The body of a 1U cable duct screws to a 19-inch rack and guides 24 patch cords of 6 mm, pressing on its lower side with 20 N, from ports above or below to both ends and the rear; 50,000 are needed a year, from moulds with rigid cores and straight slides only. Measured from the centre of the post faces, M6 screws stand 232.55 mm to each side, at mid-height and 15.875 mm above and below, and the opening between posts is 450 mm. A cover lies 75.1 mm forward: 158 to 217.5 mm out, hooks on skirts at 22.65 to 23.9 mm from mid-height reach in to 21.9 mm and must turn 105° within 2.7 mm of an axis 21.9 mm from mid-height, 69 mm forward, while 12 mm ribs centred 172.5 mm out press outward 17 mm from mid-height, 66.3 mm forward.

One ABS injection moulding does everything. Two rows of 11 fingers and end posts leave 12 slots a row, 19 mm wide (16 mm at the ends), and T-heads narrow their mouths to about 4.2 mm, so a 6 mm cord snaps in and stays. Shared by 11 fingers, 20 N at the heads bends each stem to about 3 MPa.

The rows' inner faces recede by 1° toward the tips, because a rigid core must draw out of the channel. Side slides form the outside, the slots and the pockets of a 10 mm box beam, which stiffens the 2.5 mm floor and passes between the posts at 440 mm long. Two windows open to the rear.

The first and last fingers carry the cover. Three cheeks hold a bar whose lower edge, R0.7, is the hinge pin. The cheeks are notched to 2.75 mm behind the axis, so the hook can turn, and ribs outside stop the skirt at 105°.

CAD program (build123d, mm):

```python
"""Body. X runs across the rack, Y up and Z forward. Z = 0 is the back of the beam, 10 mm behind the post faces."""

from math import cos, radians, sin, tan
from build123d import *

EDGE_R, BLEND_R, DRAFT = 0.7, 1, 0.6
SLOPE = tan(radians(DRAFT))
UPRIGHT = (Align.CENTER, Align.MIN)
PANEL_W, PANEL_H = 482.6, 43.66
HOLE_SPAN, HOLE_PITCH = 465.1, 15.875
HOLE_L, HOLE_W = 10.5, 6.8
FLOOR, EAR_R = 2.5, 3
BEAM_L, BEAM_H, BEAM_R = 440, 10, 1.5
SKIN, RIB = 2, 1.6
WEB = 1.6  # down the middle of the beam
WINDOW_X, WINDOW_L, WINDOW_W, WINDOW_R = 123.5, 78, 26, 6
BACK_MOUTH_R, FRONT_MOUTH_R = 3, 2
RIB_XS = (0, 31.5, 63, 98, WINDOW_X, 149, 193.5)
SPRUE_D, SPRUE_SEAT_D, SPRUE_SEAT_H = 7, 14.5, 0.4
FLOOR_Z = BEAM_H + FLOOR
FINGERS, PITCH = 11, 34.5
ROW_Y = 19
WALL, ROW_DRAFT = 3.3, 1  # at the root, and on the inner face
STEM_W, HEAD_W, TIP_W = 15.5, 30.5, 25.5
SILL_Z, NECK_Z, HEAD_Z, TIP_Z = 21, 65, 69.5, 84.9
SLOT_R, CROWN_R, POINT_R, RIM_R, NOSE_R = 7, 2, 1.2, 0.3, 0.6
RELIEF = 0.75  # the heads stand back from the stems' inner face, so that the core rounds the slots' inner edges
KNEE_Y, KNEE_Z = 20.4, 71  # the heads swell outward to a knee, and lips and cheeks have straight backs
LABEL_W, LABEL_H, LABEL_Z, LABEL_T = 12, 40, 16.5, 0.2
FINGER_XS = [(k - FINGERS // 2) * PITCH for k in range(FINGERS)]
KNUCKLE_X = FINGER_XS[-1]
PIN_Y, PIN_Z, PIN_R, BAR_T, BAR_R = 21.9, 79, 0.7, 1.15, 0.25
CHEEK, BAY_W, CHEEK_R, CHEEK_Z = 3.6, 8, 4, 83.2
SWEEP, PLAY = 2.55, 0.2  # how far the cover's hook reaches behind the pin's axis at 105°, and its room in the notch
ROOF_Z = 79.4  # at the stop, the open cover's hook bears on the notch's roof, close to the cheeks' necks
APEX_Y, LEAD, LEAD_R = 20, 36, 2.5  # the cheeks' tips are a ramp that leads the cover in
BAR_Z = 82.4  # the bar ends under the tips, where the ramp has thinned it
RECESS_W, RECESS_H, RECESS_Z, RECESS_T = 7, 1, 80.1, 0.25
STOP_T, STOP_PITCH, STOP_Y = 1.8, 6.5, 24.5
RAKE = 0.1  # draft under the lips and cheeks
BAR_Y, NOTCH_Y = PIN_Y + PIN_R, PIN_Y - SWEEP - PLAY
BAY_XS = (-(CHEEK + BAY_W) / 2, (CHEEK + BAY_W) / 2)
LIP, LIP_Z, CREST_Z, LIP_R, RAMP_H = 1.6, 84.4, 81.7, 2.7, 5
LIP_LEAD = 40  # the ramp on a lip's nose
ROW_X = 196.2
POST_X, POST_Y, POST_W, POST_D, POST_R, POST_Z, POST_WALL = 207.3, 21, 20, 7.5, 6, 74, 1.8
SPUR_L, SPUR_ROOT, SPUR_TIP, SPUR_Z = 4.5, 4.5, 2, 70
COVER_T = 1.8
PLATE_Z = 85.1
SKIRT = 1.25
GUIDE_Y = 15.2
DEPTH = PLATE_Z + COVER_T
SKIRT_Y = BAR_Y + PLAY / 4
OPEN = 105
STOP_Z = PIN_Z + ((STOP_Y - PIN_Y) * cos(radians(OPEN)) - (SKIRT_Y + SKIRT - PIN_Y)) / sin(radians(OPEN))


def inner_y(z):
    """Where the stems' inner face and the cheeks' backs lie at this height."""
    return ROW_Y - WALL + (z - FLOOR_Z) * tan(radians(ROW_DRAFT))


def outline(*corners):
    """A face through corners (u, v), or (u, v, radius) where they are rounded."""
    face = Face(Wire.make_polygon([corner[:2] for corner in corners]))
    for u, v, radius in (corner for corner in corners if len(corner) == 3):
        face = face.fillet_2d(radius, [face.vertices().sort_by_distance((u, v, 0))[0]])
    return face


def make_base():
    with BuildPart() as base:
        # floor and ears
        with BuildSketch(Plane.XY.offset(BEAM_H)):
            RectangleRounded(PANEL_W, PANEL_H, EAR_R)
        extrude(amount=FLOOR)
        fillet(base.edges().group_by(Axis.Z)[-1], EDGE_R)
        with BuildSketch(Plane.XY.offset(BEAM_H)):
            with GridLocations(HOLE_SPAN, HOLE_PITCH, 2, 3):
                SlotOverall(HOLE_L, HOLE_W)
        extrude(amount=FLOOR, mode=Mode.SUBTRACT)
        # beam, blended into the ears
        end, root = BEAM_L / 2, BEAM_L / 2 + BEAM_H * SLOPE
        with BuildSketch(Plane.XZ):
            add(outline((0, 0), (end, 0, EDGE_R), (root, BEAM_H, BEAM_R), (root + 2 * BEAM_R, BEAM_H), (0, BEAM_H + FLOOR / 2)))
            mirror(about=Plane.YZ)
        extrude(amount=PANEL_H / 2, both=True)
        # pockets, open to both long sides
        ribs = (*RIB_XS, end - SKIN + RIB / 2)
        with BuildSketch(Plane.XZ.offset(PANEL_H / 2)):
            for left, right in zip(ribs, ribs[1:]):
                with Locations(((left + right) / 2, SKIN)):
                    RectangleRounded(right - left - RIB, BEAM_H - SKIN, EDGE_R, align=UPRIGHT)
            mirror(about=Plane.YZ)
        pockets = extrude(amount=-(PANEL_H - WEB) / 2, taper=DRAFT, mode=Mode.SUBTRACT)
        mirror(pockets, Plane.XZ, mode=Mode.SUBTRACT)
        # walled pass-through windows with rounded mouths
        windows = GridLocations(2 * WINDOW_X, 0, 2, 1)
        with BuildSketch(Plane.XY.offset(SKIN)), windows:
            RectangleRounded(WINDOW_L + 2 * SKIN, WINDOW_W + 2 * SKIN, WINDOW_R + SKIN)
        extrude(amount=BEAM_H - SKIN)
        with BuildSketch(), windows:
            RectangleRounded(WINDOW_L, WINDOW_W, WINDOW_R)
        extrude(amount=FLOOR_Z, taper=DRAFT, mode=Mode.SUBTRACT)
        levels = base.edges(Select.LAST).group_by(Axis.Z)
        fillet(levels[0], BACK_MOUTH_R)
        fillet(levels[-1], FRONT_MOUTH_R)
        # seat round the sprue, which is cut off flush
        with BuildSketch():
            Circle(SPRUE_SEAT_D / 2)
            Circle(SPRUE_D / 2, mode=Mode.SUBTRACT)
        extrude(amount=SPRUE_SEAT_H, mode=Mode.SUBTRACT)
    return base.part


def make_stems():
    """Half a row of stems on their sill, from the middle to the post. The slots' edges are rounded on both faces for the cords."""
    root, end = inner_y(FLOOR_Z), ROW_X + POST_WALL + BLEND_R
    with BuildPart() as stems:
        with BuildSketch(Plane.YZ):
            add(outline((ROW_Y, BEAM_H), (ROW_Y, TIP_Z), (inner_y(TIP_Z), TIP_Z),
                        (root, FLOOR_Z, BLEND_R), (root - 1.1 * BLEND_R, FLOOR_Z), (root, BEAM_H)))
        extrude(amount=end)
        with BuildSketch(Plane.XZ) as comb:
            with Locations([(x, 0) for x in (*FINGER_XS, ROW_X + STEM_W / 2) if x >= 0]):
                RectangleRounded(STEM_W, HEAD_Z + BLEND_R, CROWN_R, align=UPRIGHT)
            Rectangle(POST_X, SILL_Z, align=Align.MIN)
            fillet(comb.vertices().filter_by_position(Axis.Y, SILL_Z, SILL_Z), SLOT_R)
        extrude(amount=-ROW_Y, mode=Mode.INTERSECT)
        edges = stems.edges().filter_by(Axis.Y, reverse=True).filter_by_position(Axis.Z, SILL_Z - 1, TIP_Z)
        fillet(edges.filter_by_position(Axis.X, 1, end - 0.1), BLEND_R)
    return stems.part


def make_head(relief, *tip):
    """A T-shaped head with rounded rims. Its section runs from inside the stem over the knee and the corners of its tip."""
    root = NECK_Z - 2
    root_x = STEM_W / 2 - (HEAD_W - STEM_W) / 2 * (NECK_Z - root) / (HEAD_Z - NECK_Z)
    with BuildPart() as head:
        with BuildSketch(Plane.YZ):
            add(outline((inner_y(root) + relief, root), (ROW_Y - RIM_R, root), (KNEE_Y, KNEE_Z, BLEND_R), *tip))
        extrude(amount=HEAD_W / 2, both=True)
        with BuildSketch(Plane.XZ):
            half = [(root_x, root), (HEAD_W / 2, HEAD_Z, POINT_R), (TIP_W / 2, TIP_Z)]
            add(outline(*half, *[(-x, *rest) for x, *rest in reversed(half)]))
        extrude(amount=-STOP_Y, mode=Mode.INTERSECT)
        rims = head.edges().filter_by(Axis.X, reverse=True).filter_by(Axis.Y, reverse=True)
        fillet(rims, RIM_R)
    return head.part


def make_lip():
    back, lead = inner_y(LIP_Z) + RELIEF, tan(radians(LIP_LEAD))
    nose = BAR_Y + NOSE_R * (1 / tan(radians(45 - LIP_LEAD / 2)) - 1)
    return make_head(RELIEF, (back + LIP, KNEE_Z + RAMP_H, LIP_R), (back + LIP, CREST_Z - RAKE, BLEND_R), (nose, CREST_Z, NOSE_R),
                     (nose - (LIP_Z - CREST_Z) * lead, LIP_Z, NOSE_R), (back, LIP_Z, LIP_R))


def make_bay():
    """The room between two cheeks: behind and over the bar, and down the inside of the head."""
    foot, back = NECK_Z - 3, BAR_Y - BAR_T
    with BuildPart() as bay:
        with BuildSketch(Plane.YZ):
            Polygon((GUIDE_Y, foot), (inner_y(foot) + RELIEF, foot), (inner_y(STOP_Z) + RELIEF, STOP_Z), (back, STOP_Z),
                    (back, BAR_Z), (BAR_Y, BAR_Z), (BAR_Y, DEPTH), (GUIDE_Y, DEPTH))
        extrude(amount=BAY_W / 2, both=True)
        draft(bay.faces().filter_by(Axis.X), Plane.XY.offset(PIN_Z), -DRAFT)
    return bay.part


def make_knuckle():
    ramp_z, back, foot = TIP_Z - (BAR_Y - APEX_Y) / tan(radians(LEAD)), BAR_Y - BAR_T, PIN_Z - PIN_R
    with BuildPart() as knuckle:
        add(make_head(0, (KNEE_Y, STOP_Z, NOSE_R), (NOTCH_Y, STOP_Z, NOSE_R), (NOTCH_Y, ROOF_Z - RAKE, BLEND_R), (BAR_Y, ROOF_Z, NOSE_R),
                      (BAR_Y, ramp_z, LEAD_R), (APEX_Y, TIP_Z, NOSE_R), (inner_y(CHEEK_Z), CHEEK_Z, CHEEK_R)))
        # between the cheeks the bar reaches down as the hinge pin, and the bays behind it are open to the channel
        with BuildSketch(*[Plane.YZ.offset(x) for x in BAY_XS]):
            add(outline((BAR_Y, ROOF_Z + NOSE_R), (BAR_Y, foot, PIN_R), (back, foot, BAR_R), (back, ROOF_Z + NOSE_R)))
        extrude(amount=BAY_W / 2, both=True)
        with Locations([(x, 0) for x in BAY_XS]):
            add(make_bay(), mode=Mode.SUBTRACT)
        # a recess in the bar's outer face
        with BuildSketch(Plane.XZ.offset(-BAR_Y)), Locations((0, RECESS_Z)):
            Rectangle(RECESS_W, RECESS_H, align=UPRIGHT)
        extrude(amount=RECESS_T, mode=Mode.SUBTRACT)
        # stop ribs for the open cover
        with BuildSketch(*[Plane.YZ.offset(k * STOP_PITCH) for k in (-1, 0, 1)]):
            Polygon((ROW_Y - BLEND_R, NECK_Z), (ROW_Y, NECK_Z), (STOP_Y, HEAD_Z), (STOP_Y, STOP_Z), (ROW_Y, STOP_Z))
        extrude(amount=STOP_T / 2, both=True)
    return knuckle.part


def make_spur():
    tip, root = ROW_X - SPUR_L, ROW_X + POST_WALL + 2 * BLEND_R
    with BuildPart() as spur:
        with BuildSketch(Plane.XZ.offset(-KNEE_Y)):
            half = [(root, SPUR_ROOT / 2), (ROW_X, SPUR_ROOT / 2, POINT_R), (tip, SPUR_TIP / 2, BLEND_R)]
            add(outline(*[(x, SPUR_Z + z, *r) for x, z, *r in half], *[(x, SPUR_Z - z, *r) for x, z, *r in reversed(half)]))
        extrude(amount=KNEE_Y - inner_y(SPUR_Z) - RELIEF)
        fillet(spur.edges().filter_by(Axis.Y, reverse=True).filter_by(Axis.Z, reverse=True), RIM_R)
    return spur.part


def make_column(inset):
    """A D-shaped column with its flat side outward: the post, or, set in by a wall, its hollow."""
    with BuildPart() as column:
        with BuildSketch(Plane.XY.offset(FLOOR_Z)), Locations((POST_X, POST_Y)):
            RectangleRounded(POST_W - 2 * inset, 2 * (POST_D - inset), POST_R - inset)
        extrude(amount=POST_Z - FLOOR_Z - inset)
        draft(column.faces().filter_by(Plane.XY, reverse=True), Plane.XY.offset(FLOOR_Z), DRAFT)
        levels = column.edges().group_by(Axis.Z)
        fillet(levels[-1] + levels[0] if inset else levels[-1], BLEND_R)
        split(bisect_by=Plane.XZ.offset(-POST_Y))
        if not inset:
            fillet(column.faces().sort_by(Axis.Y)[-1].edges().sort_by(Axis.Z)[1:], EDGE_R)
    return column.part


with BuildPart() as body:
    add([make_stems(), make_spur(), make_column(0)])
    add(make_column(POST_WALL), mode=Mode.SUBTRACT)
    mirror(about=Plane.YZ)
    with Locations([(x, 0) for x in FINGER_XS[1:-1]]):
        add(make_lip())
    with GridLocations(2 * KNUCKLE_X, 0, 2, 1):
        add(make_knuckle())
    # raised label field on the middle finger; its twin on the other row
    with BuildSketch(Plane.XZ.offset(-ROW_Y)), Locations((0, LABEL_Z)):
        Rectangle(LABEL_W, LABEL_H, align=UPRIGHT)
    extrude(amount=-LABEL_T)
    mirror(about=Plane.XZ)
    add(make_base())

result = body.part
```
